- Last gear and output shaft of a robot joint: 1.7 N m at stall, 0.5 lasting, 48 rpm.
- Datum: the case's front face on the output axis, z inward, mm.
- Driven by an 11-tooth steel pinion, module 0.5, 20 degrees, shift +0.4, at 12 centres, z 6.2–10.3. The same gear has a 16.5 wheel at z 3.9–6.2.
- Two 6 × 10 × 3 bearings: one with its outer ring fixed in the case at z 0.6–3.6, one with its inner ring on a fixed post at z 8.5–11.5.
- In front, 25-tooth horns, 5.9 across, sit from z -0.6 to -4.3, held by an M2.5 × 6 screw over a 1 mm floor.
- From behind, a 3.5 plastic sensor shaft with one flat and a 4.8 collar must turn with it without play.
- Case walls: 19.8 apart. Yearly: 10,000.

Stall puts 1.7 / 0.00925 = 184 N on the teeth, so I use 16MnCr5, case hardened. Metal injection moulding forms teeth, spline and flatted socket together; then the screw hole is tapped and the bearing seats are ground.

The pinion and centres call for 37 teeth with -0.4 shift. The wheel is 19.1 over its tips, inside the 19.8 walls, and 3.6 wide.

The pinion's own wheel comes within 3.76 mm of the axis. A 7 mm shoulder clears it by 0.26, and the shoulder's 0.5 fillet by 0.19; it still bears on the front bearing's inner ring.

The rear bearing is pressed into a 9.99 seat that starts inside the wheel, so 1.6 mm of its width costs no depth. The front journal, at 5.99, slips through its bearing, so no press force passes through balls.

At the spline's root, 5.3 across with a 2.5 hole, torsion is about 61 MPa. The sensor shaft presses into a socket with one flat.

CAD program (CadQuery, mm):

```python
"""Output gear, finished. A stock above 0 gives the blank, with so much left on the diameter of both bearing seats and of the screw's hole."""

import math
import cadquery as cq

CORE_DRAFT = 0.5
HORN_GAP = 0.6


class Gear:
    """An involute spur gear."""

    def __init__(
        self,
        module,
        teeth,
        shift=0,
        pressure_angle=20,
        thinning=0.05,  # of the module
        clearance=0.4,  # of the module, from its root to its mate's tip
    ):
        self.module = module
        self.teeth = teeth
        self.shift = shift
        self.pressure_angle = pressure_angle
        self.thinning = thinning
        self.clearance = clearance

    @property
    def pitch_d(self):
        return self.module * self.teeth

    @property
    def tip_d(self):
        return self.pitch_d + 2 * self.module * (1 + self.shift)

    @property
    def root_d(self):
        return self.tip_d - 2 * self.module * (2 + self.clearance)

    @property
    def backlash(self):
        return round(self.thinning * self.module, 3)


OUTPUT_WHEEL = Gear(0.5, 37, -0.4, thinning=0.11, clearance=0.25)
PRESS = 0.03
END_FLOAT = 0.1
GEAR_GAP = 0.3
WHEEL_3_W = 2.3
OUTPUT_W = 3.6
BEARING_BORE, BEARING_D, BEARING_W = 6, 10, 3
OUTER_RING_BORE = 8.6
BEARING_LIP = 0.6
COLLAR_H = 0.3
SPLINE_TEETH, SPLINE_D, SPLINE_ROOT_D, SPLINE_LAND, SPLINE_DEPTH = 25, 5.9, 5.3, 0.14, 3.7  # the 25T spline of standard servos
SHOULDER_D, SHOULDER_R = 7, 0.5
OUTPUT_HUB_D = 11.6
OUTPUT_HUB_H = 1.4
RING_RELIEF = 0.3
JOURNAL_D = BEARING_BORE - 0.01
HUB_SEAT_D = BEARING_D - 0.01
HORN_SCREW_D = 2.5
HORN_THREAD_L = 6.5
HORN_TAP_DRILL = 2.05
SENSOR_D = 3.5
SENSOR_FLAT = 3
SENSOR_GRIP = 2.8
SENSOR_COLLAR_D, SENSOR_COLLAR_T, SENSOR_ROOM = 4.8, 1, 0.6  # the collar keeps it captive in front of the post
PAD_H = 0.2
THRUST_Z = BEARING_LIP + BEARING_W  # the front bearing's seat ends here
WHEEL_3_Z = THRUST_Z + PAD_H + END_FLOAT
OUTPUT_Z = WHEEL_3_Z + WHEEL_3_W + GEAR_GAP
OUTPUT_END = OUTPUT_Z + OUTPUT_W + OUTPUT_HUB_H
INNER_BEARING_Z = OUTPUT_END - BEARING_W
KEY_Z = INNER_BEARING_Z - RING_RELIEF
SENSOR_Z = KEY_Z - SENSOR_COLLAR_T - SENSOR_GRIP
SPLINE_Z = -HORN_GAP - SPLINE_DEPTH
SPLINE_END = -COLLAR_H


def level(z):
    return cq.Workplane("XY", origin=(0, 0, z))


def cylinder(d, start, end, draft=0):
    """A round bar from one depth to another, narrowing by the draft."""
    return level(start).circle(d / 2).extrude(end - start, taper=draft)


def turned(points):
    """A solid of revolution about Z through (diameter, z) points."""
    return cq.Workplane("XZ").polyline([(d / 2, z) for d, z in points]).close().revolve(360, (0, 0, 0), (0, 1, 0))


def flank(gear, tip_d, foot_d):
    """(radius, half the tooth's angle) at five places along an involute flank, from its foot to the tip."""
    pressure = math.radians(gear.pressure_angle)
    base = gear.pitch_d / 2 * math.cos(pressure)
    thickness = gear.module * (math.pi / 2 + 2 * gear.shift * math.tan(pressure)) - gear.backlash
    foot = max(base, foot_d / 2)
    radii = [foot + (tip_d / 2 - foot) * (k / 4) ** 1.5 for k in range(5)]
    involute = lambda angle: math.tan(angle) - angle
    return [(r, math.degrees(thickness / gear.pitch_d + involute(pressure) - involute(math.acos(min(base / r, 1))))) for r in radii]


def polar(r, angle):
    return r * math.cos(math.radians(angle)), r * math.sin(math.radians(angle))


def teeth(gear, z):
    """A gear's outline with round roots, and one tooth on +X."""
    foot_r = gear.root_d / 2 + (gear.clearance + 0.05) * gear.module
    side = flank(gear, gear.tip_d, 2 * foot_r)
    foot, step = side[0][1], 360 / gear.teeth
    outline = level(z).moveTo(*polar(foot_r, -foot))
    for middle in (k * step for k in range(gear.teeth)):
        rising = [polar(r, middle - angle) for r, angle in side]
        falling = [polar(r, middle + angle) for r, angle in reversed(side)]
        outline = (
            outline.lineTo(*rising[0])
            .spline(rising[1:], includeCurrent=True)
            .threePointArc(polar(gear.tip_d / 2, middle), falling[0])
            .spline(falling[1:], includeCurrent=True)
            .lineTo(*polar(foot_r, middle + foot))
            .threePointArc(polar(gear.root_d / 2, middle + step / 2), polar(foot_r, middle + step - foot))
        )
    return outline.close()


def spline(z):
    """The 25T servo spline, with one tooth on +X."""
    step, land = 360 / SPLINE_TEETH, math.degrees(SPLINE_LAND / SPLINE_D)
    tooth = [(SPLINE_D, -land), (SPLINE_D, land), (SPLINE_ROOT_D, step / 2 - land), (SPLINE_ROOT_D, step / 2 + land)]
    return level(z).polyline([polar(d / 2, k * step + angle) for k in range(SPLINE_TEETH) for d, angle in tooth]).close()


def d_shaft(start, end, play=0):
    """The sensor's shaft, with its flat toward +X."""
    flat = level(start).center(SENSOR_FLAT + (play - SENSOR_D) / 2, 0)
    return cylinder(SENSOR_D + play, start, end).cut(
        flat.box(SENSOR_D, 2 * SENSOR_D, end - start, centered=(False, True, False))
    )


stock = 0

journal, seat, socket = JOURNAL_D + stock, HUB_SEAT_D - stock, KEY_Z - SENSOR_COLLAR_T

gear = (
    spline(SPLINE_Z)
    .extrude(SPLINE_END - SPLINE_Z)
    .intersect(turned([(0, SPLINE_Z), (SPLINE_ROOT_D - 0.1, SPLINE_Z), (SPLINE_D + 0.2, SPLINE_Z + 0.35), (SPLINE_D + 0.2, SPLINE_END), (0, SPLINE_END)]))
    .union(turned([(0, SPLINE_END), (SPLINE_D + 0.02, SPLINE_END), (journal, SPLINE_END + 0.4), (journal, THRUST_Z),
                   (SHOULDER_D, THRUST_Z), (SHOULDER_D, OUTPUT_Z), (0, OUTPUT_Z)]))
    .union(teeth(OUTPUT_WHEEL, OUTPUT_Z).extrude(OUTPUT_W))
)
gear = gear.edges(cq.selectors.NearestToPointSelector((0, 0, OUTPUT_Z))).fillet(SHOULDER_R)
gear = (
    gear.union(cylinder(OUTPUT_HUB_D, OUTPUT_Z + OUTPUT_W, OUTPUT_END))
    .cut(cylinder(seat, INNER_BEARING_Z, OUTPUT_END))
    .cut(cylinder(OUTER_RING_BORE, KEY_Z, OUTPUT_END))
    .cut(cylinder(SENSOR_COLLAR_D + 2 * SENSOR_ROOM, socket, KEY_Z))
    .cut(d_shaft(SENSOR_Z - 0.2, socket, -PRESS))
    .cut(turned([(0, OUTPUT_END), (HUB_SEAT_D + 0.6, OUTPUT_END), (HUB_SEAT_D - 0.2, OUTPUT_END - 0.4), (0, OUTPUT_END - 0.4)]))
)
if stock:
    gear = gear.cut(cylinder(HORN_TAP_DRILL - stock, SENSOR_Z, SPLINE_Z, CORE_DRAFT))
else:
    gear = gear.cut(cylinder(HORN_TAP_DRILL, SPLINE_Z, SENSOR_Z))
    gear = gear.cut(cylinder(HORN_SCREW_D, SPLINE_Z, SPLINE_Z + HORN_THREAD_L))

result = gear
```
